Inside a small servomotor, a plate must hold the rear bearing and carry the brake. Positions run rearward from the motor's mounting face.

The aluminium housing has a 96 mm bore from 140 mm back, and a ledge of 91 mm bore that ends at 140. The bearing is 20 x 42 x 12, and the shaft's shoulder holds its front face at 136. A wave spring behind it, 4 mm high when fitted, pushes it forward with 240 N, so its outer ring has to slide.

The brake is 78 mm across. It bolts on at 155 with three M5 screws on a 66 mm circle, and holds 16 Nm. The winding's leads must get past it to the rear. A 6 mm pin through the housing at 147.5 enters the plate by 3 mm. The motor may reach 150 °C. We need 120 a year, three for each robot arm.

The plate must stay tight in an aluminium housing that gets hot, so it is aluminium too and grows with it. It is turned to 96.08 mm, which gives 0.08 mm of shrink in the bore, and rests against the ledge.

The bearing's seat is 42.02 mm, so the outer ring can slide. Bearing and spring together need 16 mm. The plate is 15 thick, so a 52 mm hub reaches 4 mm forward to start the seat at 136. A lip 3 mm thick with a 32 mm hole closes the other end and backs the spring.

Three M5 threads, 10 mm long, hold the brake. Its 16 Nm puts only 485 N on all three together. Two 7 mm holes on an 85.5 mm circle, outside the brake's rim, let the leads through. A blind hole in the rim takes the locking pin.

CAD program (build123d, mm):

```python
"""Wrist motor shield."""

import math
from collections import namedtuple
from build123d import *

X, Y, Z = Vector(1, 0, 0), Vector(0, 1, 0), Vector(0, 0, 1)
NOTCH_D = 6
PITCH = {3: 0.5, 4: 0.7, 5: 0.8, 6: 1, 8: 1.25, 10: 1.5, 12: 1.75, 16: 2, 20: 2.5, 24: 3}
LEAD_IN = 0.5
HOT_SHRINK = 0.08
SHAFT_D = 20
Motor = namedtuple("Motor", "name square groove pilot circle screw flange_t housing_end length stator_d rotor_d stack winding shield brake_d brake_l "
                            "front rear seal shaft tie_r tie socket_z rated peak amps holding")
WRIST_MOTOR = Motor("Wrist motor", 126, 38, 110, 130, 8, 18, 224, 238, 96, 58, (40, 120), 16, (140, 155), 78, 34,
                    (25, 47, 12), (20, 42, 12), (25, 40, 7), (SHAFT_D, 40, 30), 59, 5, 206, 9.5, 30, 8, 16)
STATOR_PIN_D, STATOR_PIN_IN = 6, 3
BEARING_HUB_WALL = 5
SLIDING_FIT = 0.02
WAVE_SPRING_H = 4


def facing(origin, normal, x=None):
    """The plane at origin that looks along normal."""
    normal = Vector(normal)
    return Plane(Vector(origin), x_dir=x if x is not None else (Y if abs(normal.X) > 0.999 else (X - normal * normal.X)), z_dir=normal)


def level(z):
    return Plane.XY.offset(z)


def polar(r, degrees):
    return r * math.cos(math.radians(degrees)), r * math.sin(math.radians(degrees))


def spaced(count, first=0):
    return [first + 360 * k / count for k in range(count)]


def on_circle(at, d, angles):
    return [at.from_local_coords(polar(d / 2, a)) for a in angles]


def spin(profile, at=Plane.XY, mode=Mode.ADD, blend=None, arc=360):
    """Revolves the points (radius, height) about the plane's normal. blend: {index of a corner: its radius}."""
    face = Face(Wire.make_polygon([Vector(p) for p in profile]))
    for k, r in (blend or {}).items():
        face = face.fillet_2d(r, [face.vertices().sort_by_distance((*profile[k], 0))[0]])
    return revolve(Plane(at.origin, x_dir=at.x_dir, z_dir=-at.y_dir) * face, Axis(at.origin, at.z_dir), arc, mode=mode)


Turned = namedtuple("Turned", "outside inside blend", defaults=((), None))


def stepped(start, *steps, inside=False):
    """The profile (radius, z) of diameters that each run up to a z, with the edges broken."""
    way, points = -1 if inside else 1, []
    for k, (d, end) in enumerate(steps):
        first, last = k == 0 or way * (d - steps[k - 1][0]) > 2.2 * LEAD_IN, k == len(steps) - 1 or way * (d - steps[k + 1][0]) > 2.2 * LEAD_IN
        points += [(d / 2 - way * LEAD_IN, start), (d / 2, start + LEAD_IN)] if first else [(d / 2, start)]
        points += [(d / 2, end - LEAD_IN), (d / 2 - way * LEAD_IN, end)] if last else [(d / 2, end)]
        start = end
    return points


def turn(shape, at=Plane.XY):
    """Revolves a turned shape. A bore that doesn't run through ends at radius 0."""
    low, high, inside = shape.outside[0][1], shape.outside[-1][1], list(shape.inside)
    inside = ([] if inside and inside[0][1] == low else [(0, low)]) + inside + ([] if inside and inside[-1][1] == high else [(0, high)])
    spin([*shape.outside, *inside[::-1]], at, blend=shape.blend)


Hole = namedtuple("Hole", "at along d depth kind tap thread pitch", defaults=("drill", 0, 0, 0))


def drilled(points, along, d, depth, kind="drill"):
    """Holes of one size. kind: drill, ream, or flat for counterbores and spot faces."""
    return [Hole(Vector(p), Vector(along), d, depth, kind) for p in points]


def tapped(points, along, size, length, pitch=None):
    pitch = pitch or PITCH[size]
    return [Hole(Vector(p), Vector(along), round(size - pitch + 0.01, 1), length + 3 * pitch, "tap", size, length, pitch) for p in points]


def drill(holes):
    mouth = lambda h: facing(h.at - h.along * 0.02, h.along)
    add([Solid.make_cylinder(h.d / 2, h.depth + 0.02, mouth(h)) for h in holes] + [Solid.make_cylinder(h.tap / 2, h.thread + 0.02, mouth(h)) for h in holes if h.tap]
        + [Solid.make_cone(NOTCH_D / 2, 0.5, NOTCH_D / 2 - 0.5, mouth(h)) for h in holes if h.kind == "notch"], mode=Mode.SUBTRACT)


def bearing_hub(size):
    return size[1] + 2 * BEARING_HUB_WALL


def stator_pins(m, r):
    """A pin each, in a blind hole, locks the stator and the end shield against turning and sliding."""
    return [(r, 0, sum(span) / 2) for span in (m.stack, m.shield)]


def rear_bearing_z(m):
    return m.shield[0] - WAVE_SPRING_H


def shield_shape(m):
    hub, (start, end) = rear_bearing_z(m), m.shield
    return Turned(stepped(hub, (bearing_hub(m.rear), start), (m.stator_d + HOT_SHRINK, end)),
                  stepped(hub, (m.rear[1] + SLIDING_FIT, start + m.rear[2]), (m.rear[1] - 10, end), inside=True))


def brake_screws(m, z):
    return on_circle(level(z), m.brake_d - 12, spaced(3, 60))


def lead_ways(m, z):
    """Where the winding's leads and its sensor's pass the end shield, beside the brake."""
    return on_circle(level(z), (m.brake_d + m.stator_d - 3) / 2, (90, -90))


def shield_holes(m):
    return (tapped(brake_screws(m, m.shield[1]), -Z, 5, 10) + drilled(lead_ways(m, m.shield[1]), -Z, (m.stator_d - m.brake_d) / 2 - 2, 20)
            + drilled(stator_pins(m, m.stator_d / 2 + 1)[1:], -X, STATOR_PIN_D, STATOR_PIN_IN + 2, "ream"))


m = WRIST_MOTOR

with BuildPart() as shield:
    turn(shield_shape(m))
    drill(shield_holes(m))

result = shield.part
```
